- Gives a humanoid robot's bare foot plate the look of a shoe and hides the feet of the ankle's blocks. The ankle's screws lie outside it: the blocks' heads are under the plate, the rod ends' at z 44. Carries no walking load, but gets kicked.
- One part for left and right: 1,400 a year.
- Datum: top of the foot plate, below the ankle axis; y to the heel, z up.
- Foot plate: y −158 to 92, about 115 mm wide at most, with rounded corners. M3 threads at x ±36, y −72 and x ±25, y 30.
- Two ankle blocks, 20 mm wide, stand on the plate from y −58 to 50. The front one overhangs to y −67 above z 35.
- Rod ends move with the foot at x ±37, y −55; keep below z 32 there.
- The shin's fork dips to about z 28 between y −25 and 25.
- Any mould can only open and shut.

A low shell in PC-ABS answers this: 240 mm long, 106 wide and 26 high at the instep, with a 2 mm wall. It stays about 5 mm inside the plate's ends, so a kick against the toe meets metal first. From the instep it falls to 18 mm under the ankle, which leaves the fork 10 mm.

The part is moulded open side down and leaves the tool straight up. One opening, 26 mm wide and 119 long at the plate, passes both blocks with 3 mm at each side. It narrows upward with the draft.

Four screws come from above. Each sits in a pit about 7 mm wide with a 1.6 mm wall, which reaches down to a 2 mm floor on the plate. The screw clamps that floor and doesn't bend the shell. Four shallow ribs, 6 mm wide and 1.2 high, run over the toe. The shape is symmetric, so one mould serves both feet.

CAD program (build123d, mm):

```python
"""Foot cover. The origin is on the ankle axis, 54 above the top of the foot plate."""

import math
from functools import cache
from typing import NamedTuple
from build123d import *

X, Y, Z = Vector(1, 0, 0), Vector(0, 1, 0), Vector(0, 0, 1)
HERE = Location()


def at(origin, z=Z, y=None):
    """A frame at origin with its z, and if it matters its y, along these directions."""
    return Location(Plane(origin, z_dir=z) if y is None else Plane(origin, x_dir=Vector(y).cross(Vector(z)), z_dir=z))


def polar(radius, angle, *more):
    return (radius * math.cos(math.radians(angle)), radius * math.sin(math.radians(angle)), *more)


def both_sides(*corners):
    """The corners of a right half, followed by their mirror images."""
    return [*corners, *[(-c[0], *c[1:]) for c in reversed(corners)]]


class Screws(NamedTuple):
    """A set of like screws: heads bear at the seats and look along way; the thread begins grip below them."""

    kind: str
    d: float
    length: float
    grip: float
    way: Vector
    seats: list


CAP, BUTTON, SUNK, TAPPING = "ISO4762", "ISO7380", "ISO10642", "TAPPING"
CLEARANCE = {2: 2.4, 3: 3.4, 4: 4.5, 4.2: 4.5, 5: 5.5, 6: 6.6, 8: 9}
HEADS = {
    CAP: {2: (3.8, 2, 1.5), 3: (5.5, 3, 2.5), 4: (7, 4, 3), 5: (8.5, 5, 4), 6: (10, 6, 5), 8: (13, 8, 6)},
    BUTTON: {3: (5.7, 1.65, 2), 4: (7.6, 2.2, 2.5), 5: (9.5, 2.75, 3), 6: (10.5, 3.3, 4), 8: (14, 4.4, 5)},
    SUNK: {3: (6.72, 1.86, 2), 5: (11.2, 3.1, 3), 6: (13.44, 3.72, 4)},
    TAPPING: {4.2: (8, 3.5, 3)},
}
THIN_WALL = 2
DRAFT = 1.5
WELL_PLAY, WELL_WALL, WELL_FLOOR = 1.3, 1.6, 2  # the pit that a cover's screw sits in
ANKLE_Z = 70
SOLE = 10
FOOT_PLATE = 6
BLOCK_HALF = 10
FOOT_TOP = SOLE + FOOT_PLATE - ANKLE_Z
FOOT_COVER = [(-153, 16, 6, 8, 2, 9), (-146, 33, 11, 18, 4, 12), (-125, 48, 17, 26, 6, 16), (-88, 53, 24, 26, 7, 16), (-55, 50, 26, 25, 8, 14), (0, 41, 18, 25, 7, 10), (55, 39, 15, 24, 6, 10),
              (78, 30, 11, 17, 4, 9), (87, 14, 6, 7, 2, 8)]
TOE_RIB, TOE_RIBS = (6, 1.2), (-27, -9, 9, 27)
FOOT_COVER_SCREWS = Screws(BUTTON, 3, 8, WELL_FLOOR, Z, [(x, y, FOOT_TOP + WELL_FLOOR) for x, y in both_sides((36, -72), (25, 30))])


def outline(*corners):
    """A polygon of corners (u, v) or (u, v, radius)."""
    with BuildSketch() as shape:
        Polygon(*[c[:2] for c in corners], align=None)
        for u, v, radius in (c for c in corners if len(c) > 2):
            fillet(shape.vertices().sort_by_distance((u, v, 0))[0], radius)
    return shape.sketch


def rect(u0, u1, v0, v1, radius=0):
    return outline(*[(u, v, radius) if radius else (u, v) for u, v in ((u0, v0), (u1, v0), (u1, v1), (u0, v1))])


def hull(*circles):
    """A band round circles (u, v, radius), given anticlockwise."""
    ways = []
    for a, b in zip(circles, circles[1:] + circles[:1]):
        ways.append(math.degrees(math.atan2(b[1] - a[1], b[0] - a[0]) - math.acos((a[2] - b[2]) / math.dist(a[:2], b[:2]))))
    on = lambda c, angle: Vector(c[:2]) + Vector(polar(c[2], angle))
    with BuildSketch() as shape:
        with BuildLine():
            for k, c in enumerate(circles):
                ThreePointArc(on(c, ways[k - 1]), on(c, ways[k - 1] + (ways[k] - ways[k - 1]) % 360 / 2), on(c, ways[k]))
                Line(on(c, ways[k]), on(circles[(k + 1) % len(circles)], ways[k]))
        make_face()
    return shape.sketch


def across(axis, place):
    """The sketch plane square to an axis: (y, z) on x, (x, z) on y, (x, y) on z."""
    return {"x": Plane.YZ.offset(place), "y": Plane.XZ.offset(-place), "z": Plane.XY.offset(place)}[axis]


def pad(axis, start, end, sketch, mode=Mode.ADD, taper=0):
    way = {"x": X, "y": Y, "z": Z}[axis] * math.copysign(1, end - start)
    faces = [f if f.normal_at().dot(way) > 0 else -f for f in (across(axis, start) * sketch).faces()]
    extrude(faces, amount=abs(end - start), taper=taper, mode=mode)


@cache
def revolved(corners):
    """A solid about z from corners (diameter, z) or (diameter, z, chamfer); a negative chamfer is a radius."""
    points, ring = [], [Vector(c[0] / 2, c[1]) for c in corners]
    for k, corner in enumerate(corners):
        edge, here = corner[2] if len(corner) > 2 else 0, ring[k]
        if edge > 0:
            points += [tuple(here + (near - here).normalized() * edge)[:2] for near in (ring[k - 1], ring[(k + 1) % len(ring)])]
        else:
            points.append((here.X, here.Y, -edge) if edge else (here.X, here.Y))
    with BuildPart() as solid:
        revolve(Plane.XZ * outline(*points), Axis.Z)
    return solid.part.solid()


def turned(*corners, places=(HERE,), mode=Mode.ADD):
    add([revolved(corners).moved(place) for place in places], mode=mode)


def seats(screws, frame=HERE, down=0):
    return [frame * at(Vector(seat) - screws.way * down, screws.way) for seat in screws.seats]


def clear(screws, frame=HERE, sunk=0, play=0.3):
    """Clearance holes, counterbored from sunk above the seats."""
    head, high, _ = HEADS[screws.kind][screws.d]
    hole, room = CLEARANCE[screws.d], math.ceil(head + play)
    if screws.kind == SUNK:
        top = [(0, 0.2), (head + 0.4, 0.2), (hole, (hole - head) / 2)]
    else:
        top = [(0, sunk), (room, sunk), (room, 0), (hole, 0)] if sunk else [(0, 0), (hole, 0)]
    turned(*top, (hole, -screws.grip - 0.2), (0, -screws.grip - 0.2), places=seats(screws, frame), mode=Mode.SUBTRACT)


def row_at(rows, station):
    """The row at a station, on curves through the given rows that never overshoot them."""
    station = min(max(station, rows[0][0]), rows[-1][0])
    rates = [[(v - u) / (b[0] - a[0]) for u, v in zip(a, b)] for a, b in zip(rows, rows[1:])]
    slopes = [rates[0], *([2 * p * q / (p + q) if p * q > 0 else 0 for p, q in zip(a, b)] for a, b in zip(rates, rates[1:])), rates[-1]]
    k = max(i for i in range(len(rows) - 1) if rows[i][0] <= station)
    h = rows[k + 1][0] - rows[k][0]
    t = (station - rows[k][0]) / h
    return [(1 + 2 * t) * (1 - t) ** 2 * a + t * (1 - t) ** 2 * h * p + t * t * (3 - 2 * t) * b + t * t * (t - 1) * h * q for a, b, p, q in zip(rows[k], rows[k + 1], slopes[k], slopes[k + 1])]


def half_section(rows, station, wall):
    """Flank, facet and crown of one section, a wall inside the skin: lines and blends as points (across, depth)."""
    lean = math.tan(math.radians(DRAFT))
    _, width, depth, crown, flank, blend = row_at(rows, station)
    facet = Vector(depth - flank, width - lean * flank - crown).normalized()
    if wall:
        near = [(row_at(rows, station + wall * math.sin(k * math.pi / 24)), wall * math.cos(k * math.pi / 24)) for k in range(-12, 13)]
        width, depth = (min(r[i] - inset for r, inset in near) for i in (1, 2))
        reach = min(facet.dot(Vector(r[1] - lean * r[4] + r[3], r[4] + r[2])) / 2 - inset for r, inset in near)
        crown = max((reach - facet.Y * depth) / facet.X, 0.1 * width)
        flank = max((reach - facet.X * width) / (facet.Y - facet.X * lean), 0.1 * depth)
        blend -= 0.4 * wall
    foot, low, high, top = Vector(width, 0), Vector(width - lean * flank, flank), Vector(crown, depth), Vector(0, depth)
    leg = lambda a, b, share: a + (b - a).normalized() * ((share * (b - a).length) ** -4 + blend**-4) ** -0.25
    a, b, c, d = leg(low, foot, 0.9), leg(low, high, 0.47), leg(high, low, 0.47), leg(high, top, 0.93)
    right = [[(p.X, p.Y) for p in run] for run in ((foot, a), (a, low, b), (b, c), (c, high, d))]
    return [*right, [(d.X, d.Y), (-d.X, d.Y)], *[[(-u, v) for u, v in run[::-1]] for run in right[::-1]]]


def sections(rows, plane, wall=0, shut=(False, False), count=16, behind=None, lean=DRAFT):
    """Sections to loft: the skin, or with a wall the room inside it, which runs out of the ends that aren't shut. Both ends lean in for draft."""
    first, last = rows[0][0], rows[-1][0]
    start, end = (first + (wall if shut[0] else -1), last - (wall if shut[1] else -1)) if wall else (first, last)
    fine = [start + (end - start) * k / 400 for k in range(401)]
    shape, run = [(s, *row_at(rows, s)[1:3]) for s in fine], [0]
    for a, b in zip(shape, shape[1:]):
        run.append(run[-1] + math.dist(a, b))
    faces = []
    for k in range(count):
        station = fine[min(range(401), key=lambda i: abs(run[i] - run[-1] * k / (count - 1)))]
        tilt = math.tan(math.radians(lean)) * (first + last - 2 * station) / (last - first)
        runs = half_section(rows, station, wall)
        runs += [[(-u, -v) for u, v in r] for r in half_section(behind, station, wall)] if behind else [[runs[-1][-1], runs[0][0]]]
        runs = [[plane.from_local_coords((u, station + tilt * v, v)) for u, v in r] for r in runs]
        faces.append(Face(Wire([Edge.make_line(*r) if len(r) == 2 else Edge.make_bezier(*r) for r in runs])))
    return faces


def cone(d, height, places, mode):
    """A pin or boss that widens with the draft from each place upward."""
    turned((0, 0), (d, 0), (d + 2 * height * math.tan(math.radians(DRAFT)), height), (0, height), places=places, mode=mode)


def wells(screws, frame=HERE, height=60):
    """In a moulding's outside: the pits and holes of its screws."""
    cone(HEADS[screws.kind][screws.d][0] + WELL_PLAY, height, seats(screws, frame), Mode.SUBTRACT)
    clear(screws, frame)


def well_walls(screws, frame=HERE, height=60):
    """In the room inside a moulding: the walls round those pits."""
    cone(HEADS[screws.kind][screws.d][0] + WELL_PLAY + 2 * WELL_WALL, height, seats(screws, frame, screws.grip), Mode.SUBTRACT)


@cache
def foot_cover_forms():
    plane = Plane.XY.offset(FOOT_TOP)
    with BuildPart() as outside:
        loft(sections(FOOT_COVER, plane.offset(TOE_RIB[1]), count=24))
        pad("z", FOOT_TOP, 0, Sketch() + [hull((x, -138, TOE_RIB[0] / 2), (0.8 * x, -82, TOE_RIB[0] / 2)) for x in TOE_RIBS], Mode.INTERSECT)
        loft(sections(FOOT_COVER, plane, count=24))
        wells(FOOT_COVER_SCREWS)
    with BuildPart() as room:
        loft(sections(FOOT_COVER, plane, THIN_WALL, (True, True), count=24))
        pad("z", FOOT_TOP, 0, rect(-BLOCK_HALF - 3, BLOCK_HALF + 3, -66, 53, 4), taper=DRAFT)
        well_walls(FOOT_COVER_SCREWS)
    return outside.part, room.part


forms = foot_cover_forms()

with BuildPart() as piece:
    add(forms[0])
    add(forms[1], mode=Mode.SUBTRACT)

result = piece.part
```
